A child's right hand holds a tablet by this coloured end piece, which also forms the upper side wall there. Datum: case centre, back face z 0, top edge +y; mm.
- Case outline 223 x 141, long sides bowed 10, short sides 3.5, corners R29. Face at z 27.
- Front shell's deck lies beneath at z 25, its edge 2.35 inside the outline. Cups in it, ø4.7, have 1.5 thick floors with undersides at z 18.1, at (99,±28) and (103,0); access is from below.
- Rear shell meets the wall at z 15, with a lip 1 x 1 whose outside is 1.2 in from the rim.
- Trim strip borders it at x 89.3 and along R21.7 about (92.5,0).
- Round key ø18 at (86,0) slides through.
- Bumper tongues 8 x 3, centred on z 15, pass the wall at (98,±59.2) and (111,±24). A bumper may be pulled outward with 90 N.
- The colour must survive years of rubbing.
- 100,000 a year.

Paint would rub off under a hand, so the colour goes right through: the panel is moulded in blue ABS. It is a 2 mm top with a 2.2 mm skirt down to z 15, where the mould parts. The tongue slots are open at that edge and draw straight out.

Three 4.4 mm bosses drop into the deck's cups and take 2.2 mm thread-forming screws from below. The cups also locate the panel.

The left edge follows the trim with 0.15 mm of play at z 15, which the draft of both parts opens to 0.36 mm at the face. The key hole is 18.6 mm, 0.3 mm a side, so that the cap slides freely. The slots are 7.8 mm wide and pinch the soft tongues, which holds the bumpers while the case is still open. The face's outer edge is rounded by 1.5 mm for the palm.

CAD program (CadQuery, mm):

```python
"""Grip panel."""

import cadquery as cq

LENGTH, WIDTH = 223, 141
BOW_X, BOW_Y, CORNER = 3.5, 10, 29  # bulge of the short and the long sides; corner radius
THICK, SPLIT = 27, 15  # heights of the face and the parting line
WALL = 2
SIDE = 2.2
DRAFT = 1.5
FINE_DRAFT = 0.5
EDGE = 1.5
GAP = 0.15
LIP, LIP_HEIGHT = 1, 1  # locating lip
DECK = THICK - WALL  # top of the front shell's deck, which runs on under trim and grip
UNDER = DECK - WALL
LOBE_X = 92.5
LOBE_R = 25
TRIM_X = 86
TRIM_WIDTH = 3.3
KEY_X = 86
KEY_D = 18
KEY_PLAY = 0.3
CORNER_BUMPER_FROM = (54, 18)
TONGUE = (8, 3)
TONGUE_INSET = 6
TONGUE_GRIP = 0.1
SMALL = (2.2, 6)
GRIP_SCREWS = [(99, -28), (103, 0), (99, 28)]
GRIP_SEAT = 18.1
SEAT = 1.5


def level(z):
    return cq.Workplane("XY", origin=(0, 0, z))


def prism(wire, height, angle=DRAFT):
    """A drafted extrusion that narrows upward."""
    return cq.Workplane("XY").add(wire).toPending().extrude(height, taper=angle)


def outline(inset=0):
    """The case at its parting line: four bowed sides and round corners."""
    x, y = LENGTH / 2 - BOW_X, WIDTH / 2 - BOW_Y
    bowed = (
        level(SPLIT)
        .moveTo(-x, -y)
        .threePointArc((0, -WIDTH / 2), (x, -y))
        .threePointArc((LENGTH / 2, 0), (x, y))
        .threePointArc((0, WIDTH / 2), (-x, y))
        .threePointArc((-LENGTH / 2, 0), (-x, -y))
        .wire()
        .val()
    )
    rim = bowed.fillet2D(CORNER, bowed.Vertices())
    return rim.offset2D(-inset)[0] if inset else rim


def grip_zone(inset=0):
    """All that lies right of the trim's left edge."""
    height = THICK + 1 - SPLIT
    side = (
        level(SPLIT)
        .center(TRIM_X + inset + LENGTH / 8, 0)
        .rect(LENGTH / 4, WIDTH)
        .extrude(height, taper=FINE_DRAFT)
    )
    lobe = level(SPLIT).center(LOBE_X, 0).circle(LOBE_R - inset).extrude(height, taper=FINE_DRAFT)
    return side.union(lobe)


def tongue_slots():
    """Slots for the tongues of the upper right corner bumper."""
    x, y = [v + TONGUE_INSET for v in CORNER_BUMPER_FROM]
    span = cq.Workplane("XY", origin=(x, y, SPLIT)).box(LENGTH, LENGTH, 2, centered=(False, False, True))
    line = cq.Wire.assembleEdges(outline().intersect(span.val()).Edges())
    slots = cq.Workplane("XY")
    for t in (0, 1 / 2, 1):
        place = cq.Plane(origin=line.positionAt(t), xDir=line.tangentAt(t), normal=(0, 0, 1))
        slots = slots.add(cq.Workplane(place).box(TONGUE[0] - 2 * TONGUE_GRIP, 3 * SIDE, TONGUE[1]).val())
    return slots.vals()


# outer shape, with softened edges along the trim
body = prism(outline(), THICK - SPLIT).faces(">Z").edges().fillet(EDGE)
body = body.intersect(grip_zone(TRIM_WIDTH + GAP))
body = body.edges(
    cq.selectors.BoxSelector((LOBE_X - LOBE_R, -WIDTH, THICK - EDGE), (TRIM_X + TRIM_WIDTH + 0.7, WIDTH, THICK + 1))
).fillet(0.5)

# the inside of the case, with the rebate for the rear shell's lip
room = prism(outline(SIDE), DECK - SPLIT).faces(">Z").edges().fillet(0.5)
rebate = prism(outline(SIDE - LIP - GAP), LIP_HEIGHT + GAP, 0)
body = body.cut(room).cut(rebate)

# guide hole of the right key
key_hole = level(UNDER).center(KEY_X, 0).circle(KEY_D / 2 + KEY_PLAY).extrude(THICK - UNDER, taper=FINE_DRAFT)
body = body.cut(key_hole)

# screw bosses and their cored holes for thread-forming screws
tip = GRIP_SEAT + SEAT
posts = level(tip).pushPoints(GRIP_SCREWS).circle(SMALL[0]).extrude(DECK - tip, taper=-FINE_DRAFT)
pilots = level(tip).pushPoints(GRIP_SCREWS).circle(0.4 * SMALL[0]).extrude(DECK + 0.6 - tip, taper=FINE_DRAFT)
body = body.union(posts).cut(pilots)

# slots for the bumpers' tongues: the upper half here, the lower in the rear shell
for slot in tongue_slots():
    tool = cq.Workplane(obj=slot)
    body = body.cut(tool).cut(tool.mirror("XZ", (0, 0, 0)))

result = body
```
